This is the lower front piece of the outer skin on a forging manipulator's side frame, a welded box that runs on rails. Measure from its front lower corner.

The next skin pieces join it along a level seam 1,220 mm up and an upright seam 2,990 mm back. A 450 mm boss is welded to its inner face, centred 1,155 back and 980 up. The boss carries one end of the front wheels' rocker pin, which goes in from the inner skin, and pushes upward with up to 1,070 kN.

The end of a 280 mm wheel axle lies behind it, 480 back and 475 up, and must be reachable from outside. A pad with a 280 mm bore will be welded over that spot.

The hall is hot and full of scale. Our cutting table takes 3,000 x 1,500 mm. We need 6 a year.

The panel has to carry the rocker pin's force into the frame and leave a way to the axle. At 2,990 x 1,220 mm it just fits the cutting table, so it is flame cut in one piece from S355, which welds readily to its neighbours.

I make it 38.1 mm thick. Across the full height, 1,070 kN gives 1,070,000 / (1,220 x 38.1) = 23 MPa of shear. The plate also gives the boss a stiff seat.

The opening over the axle is 404 mm across. That leaves 62 mm all round the pad's 280 mm bore, so the pad sets the finished opening and the flame-cut edge needs no machining. It lies ahead of the boss, while the pin's force runs rearward into the frame, so it takes little from the loaded section. There is no hole at the boss, as the pin goes in from the other skin.

The model, in build123d:

```python
"""Foot panel. Its opening lies behind the pad's bore.

Y runs rearward and Z up; the front lower corner lies at Y = -700, Z = 150, and the plate's mid-plane on X = 0.
"""

from build123d import *

T38 = 38.1
BIG, MID, SMALL = 330, 280, 200
HEAD_D = {BIG: 450, MID: 400, SMALL: 310}
FLOOR_Z = 150
ROW_H = 1220
FOOT_Y = -700
SEAM_Y = 2290
WHEEL_D = 1250
WHEEL_Y = (-220, 1130, 9050)


def holes(d, *points):
    """Round holes in the open sketch."""
    with Locations(*points):
        Circle(d / 2, mode=Mode.SUBTRACT)


AXLE_Z, AXLE_HOLE = WHEEL_D / 2, HEAD_D[MID] + 4
ROCKER_AXLES = [(y, AXLE_Z) for y in WHEEL_Y[:2]]
WAIST_Z = FLOOR_Z + ROW_H


def foot_panel(*openings):
    with BuildPart() as part:
        with BuildSketch(Plane.YZ):
            Polygon((FOOT_Y, FLOOR_Z), (SEAM_Y, FLOOR_Z), (SEAM_Y, WAIST_Z), (FOOT_Y, WAIST_Z), align=None)
            holes(AXLE_HOLE, *openings)
        extrude(amount=T38 / 2, both=True)
    return part.part


result = foot_panel(ROCKER_AXLES[0])
```
